This part carries one solid state relay on an upright cabinet panel and passes the relay's heat to still air. Positions are from the panel's face and the upright centre line.

- Heat: 24 W from the relay, whose base may reach 80 °C in air of 30 °C. Allow 0.1 K/W for paste. The panel may take no heat.
- Relay: base 57.3 mm high and 44.5 mm wide, parallel to the panel. Two M4 screws, put in from the front, lie on the centre line, 23.8 mm above and below mid-height. Its seat is flat within 0.1 mm.
- Panel: two M4 screws at mid-height, 60 mm left and right of the centre line, each within 0.5 mm. Washers are 9 mm across.
- Room: 145 mm wide, 80 mm high, 55 mm out from the panel.
- Mass: 200 g at most.
- Push on the relay: 100 N towards the panel.
- Quantity: 50,000 a year.

A rise of 50 K at 24 W, less the paste, allows about 2 K/W. At 6 W/m²K that takes some 840 cm² by convection alone. One extruded section in aluminium 6063-T6 gives about 820 cm² in 181 g, and the volume pays for its die. The relay and the panel cover some 45 cm² of this. With the sink 47.6 K above the air, the other 775 cm² pass 22 W by convection. The section must therefore be anodised: its outer walls and open ends, some 160 cm², then radiate about 300 W/m², or 5 W. The 27 W in all meets the need; bare, the relay's base would reach about 84 °C.

A 3 mm web at mid-depth carries ten fins towards the panel and six beside the relay. Fins on both sides keep the channels near three times as deep as wide, which a die can stand. The 8 mm pitch leaves 6.3 to 7 mm for rising air.

The relay sits on a flat 50.3 mm wide. Its screws enter tapped holes, since nuts behind couldn't be reached. The web holds only four full turns of M4, hence temper T6 and a limit of 1.2 N m.

The outer walls turn out into 1.5 mm feet and hold the fin tips 3.5 mm off the panel. Open slots 5.5 mm wide take up errors in the panel's holes.

CAD program (CadQuery, mm):

```python
"""Heatsink, lying feet up: the panel's face is at z = HEIGHT, and x runs upright from mid-height."""

import cadquery as cq

LENGTH = 70  # along the extrusion, x
WIDTH = 130  # over the feet, y
HEIGHT = 50
WALL_SPAN = 103  # over the walls
WALL = 1.5  # walls and feet
WEB = 3
SEAT_Z = 21.5  # relay side of the web
BACK_Z = SEAT_Z + WEB  # panel side of the web
FIN_FIRST = 10.5  # centre line to the innermost fin
FIN_PITCH = 8
FIN_ROOT = 1.7
FIN_TIP = 1
PANEL_FINS = 5  # in each half
RELAY_FINS = 3  # in each half, opposite the outermost panel fins
PANEL_GAP = 3.5  # air between fin tips and panel
TIP_R = 0.4
ROOT_R = 0.5
HEEL_R = 0.8
RIB_PITCH = 0.9  # serrations on the fins and inside the walls
RIB_LAND = 0.8  # least plain length at a root or tip
RIB_HEIGHT = 0.1  # trough to crest
SLOT_WIDTH = 5.5  # ISO 273 clearance for panel screws up to M5
SLOT_SPAN = 119  # between the centres of the round ends; takes screws 120 apart
RELAY_PITCH = 47.6  # standard single-phase SSR base, 57.3 x 44.5
THREAD = 4  # ISO metric M4 through the whole web: four full turns
FIN_YS = [FIN_FIRST + i * FIN_PITCH for i in range(PANEL_FINS)]
HOLE_XS = [-RELAY_PITCH / 2, RELAY_PITCH / 2]
WALL_OUT = WALL_SPAN / 2
WALL_IN = WALL_OUT - WALL


def serrated_flank(outline, start, end):
    """A wave of tangent arcs with a plain land at each end."""
    start, end = cq.Vector(start), cq.Vector(end)
    arcs = 2 * int(((end - start).Length - 2 * RIB_LAND) / RIB_PITCH)
    along = (end - start).normalized()
    left = cq.Vector(-along.y, along.x)
    step = along * (RIB_PITCH / 2)
    points = [(start + end) * 0.5 + step * (i - arcs / 2) for i in range(arcs + 1)]
    outline = outline.lineTo(points[0].x, points[0].y)
    for i in range(arcs):
        middle = (points[i] + points[i + 1]) * 0.5 + left * ((-1) ** i * RIB_HEIGHT / 2)
        outline = outline.threePointArc(middle, points[i + 1])
    return outline.lineTo(end.x, end.y)


def fin(height):
    """A tapered fin, standing on the origin."""
    outline = (
        cq.Workplane("YZ", origin=(-LENGTH / 2, 0, 0))
        .moveTo(-FIN_ROOT / 2, 0)
        .lineTo(FIN_ROOT / 2, 0)
    )
    outline = serrated_flank(outline, (FIN_ROOT / 2, 0), (FIN_TIP / 2, height))
    outline = outline.lineTo(-FIN_TIP / 2, height)
    outline = serrated_flank(outline, (-FIN_TIP / 2, height), (-FIN_ROOT / 2, 0))
    return outline.close().extrude(LENGTH).faces(">Z").edges("|X").fillet(TIP_R)


def extrusion():
    """The length of section as it leaves the die."""
    # Web, wall and foot of one half, with rounded corners
    outline = (
        cq.Workplane("YZ", origin=(-LENGTH / 2, 0, 0))
        .moveTo(WALL_IN, BACK_Z)
        .lineTo(0, BACK_Z)
        .lineTo(0, SEAT_Z)
        .lineTo(WALL_IN, SEAT_Z)
    )
    outline = serrated_flank(outline, (WALL_IN, SEAT_Z), (WALL_IN, 0))
    outline = (
        outline.lineTo(WALL_OUT, 0)
        .lineTo(WALL_OUT, HEIGHT - WALL)
        .lineTo(WIDTH / 2, HEIGHT - WALL)
        .lineTo(WIDTH / 2, HEIGHT)
        .lineTo(WALL_IN, HEIGHT)
    )
    outline = serrated_flank(outline, (WALL_IN, HEIGHT), (WALL_IN, BACK_Z))
    half = (
        outline.close()
        .extrude(LENGTH)
        .edges("|X")
        .filter(lambda e: e.Center().y > WALL_IN + WALL / 2 or e.Center().z < TIP_R)
        .fillet(TIP_R)
        .edges(cq.selectors.NearestToPointSelector((0, WALL_IN, HEIGHT)))
        .fillet(HEEL_R)
    )

    # Fins on both sides of the web, with rounded roots
    panel_fin = fin(HEIGHT - PANEL_GAP - BACK_Z)
    for y in FIN_YS:
        half = half.union(panel_fin.translate((0, y, BACK_Z)))
    relay_fin = fin(SEAT_Z).rotate((0, 0, 0), (1, 0, 0), 180)
    for y in FIN_YS[-RELAY_FINS:]:
        half = half.union(relay_fin.translate((0, y, SEAT_Z)))
    half = (
        half.edges("|X")
        .filter(
            lambda e: e.Center().y > ROOT_R
            and SEAT_Z - ROOT_R < e.Center().z < BACK_Z + ROOT_R
        )
        .fillet(ROOT_R)
    )

    return half.mirror("XZ", union=True)


heatsink = extrusion()

# An open slot in each foot
heatsink = (
    heatsink.copyWorkplane(cq.Workplane("XY", origin=(0, 0, HEIGHT)))
    .pushPoints([(0, side * WIDTH / 2) for side in (-1, 1)])
    .slot2D(WIDTH - SLOT_SPAN + SLOT_WIDTH, SLOT_WIDTH, 90)
    .cutBlind(-WALL)
)

# Tapped holes for the relay
heatsink = (
    heatsink.copyWorkplane(cq.Workplane("XY", origin=(0, 0, BACK_Z)))
    .pushPoints([(x, 0) for x in HOLE_XS])
    .hole(THREAD, WEB)
)

result = heatsink
```
